- Frames the open end of a vacuum gate valve's case. The bonnet bolts to it, and for service the whole mechanism rolls out through it.
- Datum: centre of the bonnet joint, x across, y up, z into the case.
- Case: starts at z = 8 mm, 80 × 25 mm outside, 75 × 20 mm inside. Upper outside corners 5 mm radius, lower ones square.
- Bonnet: flat, 100 × 48 mm. Its M4 screws reach z = 7 mm at (±7.5, ±19.5), (±29, ±19.5), (±43, ±19.5) and (±45.5, ±9.5).
- Seal: one FKM O-ring, 64 × 2 mm, renewable.
- Wheels of 19.7 mm must enter the case without catching.
- Pull on the joint when a rod stops the gate at the bore's near edge: 1080 N from the air cylinder at 5.5 bar less 740 N held inside, about 340 N.
- 1e-9 mbar inside, leak below 1e-9 mbar l/s, bake at 200 °C.
- 400 a year.

The joint must seal, reopen and leave the full case section free. I mill the flange from 304, which welds to the case.

The case stands in a socket 2 mm deep and is welded from inside, so no crevice faces the vacuum. The mouth is 76 × 21 mm, 0.5 mm wider than the case's inside on every side. The bead lies in that step and leads the wheels in. A cutter can't leave square corners, so 4 mm reliefs clear the case's two lower ones.

The seal groove is 2.7 mm wide and 1.5 mm deep. It squeezes the 2 mm cord by 25 % while the metal faces meet. The cord fills 3.14 / 4.05 = 78 % of it. Face, groove and threads are finished after welding, which would distort them.

At 10 mm thick, the plate holds the screws' 7 mm reach and leaves 6.5 mm between groove and socket. Two shallow slots from groove to edge let helium reach the seal for leak testing.

The part in CadQuery (millimetres):

```python
"""Body flange. The case stands in its socket and is welded from inside; the bead in the wider mouth leads the wheels in."""

import cadquery as cq

CASE_W = 80
CASE_H = 25
WALL = 2.5
BEND_R = WALL  # least radius of the brake
CASE_SOCKET = 2
SOCKET_RELIEF = 4
LEDGE = 0.5
FLANGE_W, FLANGE_H, FLANGE_T, FLANGE_R = 100, 48, 10, 3
BOLTS = [(s * y, t * z) for y, z in ((7.5, 19.5), (29, 19.5), (43, 19.5), (45.5, 9.5)) for s in (-1, 1) for t in (-1, 1)]
BOLT_D = 4
SEAL_W = 81.4
SEAL_H = 28
SEAL_R = 7
SEAL_GROOVE = 2.7
SEAL_DEPTH = 1.5
SNIFF_W = 2.5
SNIFF_DEPTH = 0.5
INNER_W, INNER_H = CASE_W - 2 * WALL, CASE_H - 2 * WALL
MOUTH_W, MOUTH_H = INNER_W + 2 * LEDGE, INNER_H + 2 * LEDGE
CASE_X = FLANGE_T - CASE_SOCKET
SHEET_PLAY = 0.2
UP = (True, True, False)
SOCKET_CORNERS = [(s * (CASE_W / 2 - 1), 1 - CASE_H / 2) for s in (-1, 1)]


def rounded_plate(width, height, thickness, radius):
    return cq.Workplane("XY").box(width, height, thickness, centered=UP).edges("|Z").fillet(radius)


def case_block(play):
    return (
        cq.Workplane("XY", origin=(0, 0, CASE_X))
        .box(CASE_W + 2 * play, CASE_H + 2 * play, CASE_SOCKET, centered=UP)
        .edges("|Z and >Y")
        .fillet(BEND_R + WALL + play)
    )


socket = case_block(SHEET_PLAY).union(
    cq.Workplane("XY", origin=(0, 0, CASE_X))
    .pushPoints(SOCKET_CORNERS)
    .circle(SOCKET_RELIEF / 2)
    .extrude(CASE_SOCKET)
)

seal = rounded_plate(
    SEAL_W + SEAL_GROOVE, SEAL_H + SEAL_GROOVE, SEAL_DEPTH, SEAL_R + SEAL_GROOVE / 2
).cut(
    rounded_plate(SEAL_W - SEAL_GROOVE, SEAL_H - SEAL_GROOVE, SEAL_DEPTH, SEAL_R - SEAL_GROOVE / 2)
)

sniffs = (
    cq.Workplane("XY")
    .rarray((FLANGE_W + SEAL_W) / 2, 1, 2, 1)
    .box((FLANGE_W - SEAL_W) / 2, SNIFF_W, SNIFF_DEPTH, centered=UP)
)

flange = (
    rounded_plate(FLANGE_W, FLANGE_H, FLANGE_T, FLANGE_R)
    .cut(rounded_plate(MOUTH_W, MOUTH_H, FLANGE_T, BEND_R))
    .cut(socket)
    .cut(seal)
    .cut(sniffs)
    .faces(">Z")
    .workplane(origin=(0, 0, 0))
    .pushPoints(BOLTS)
    .hole(BOLT_D)
)

result = flange
```
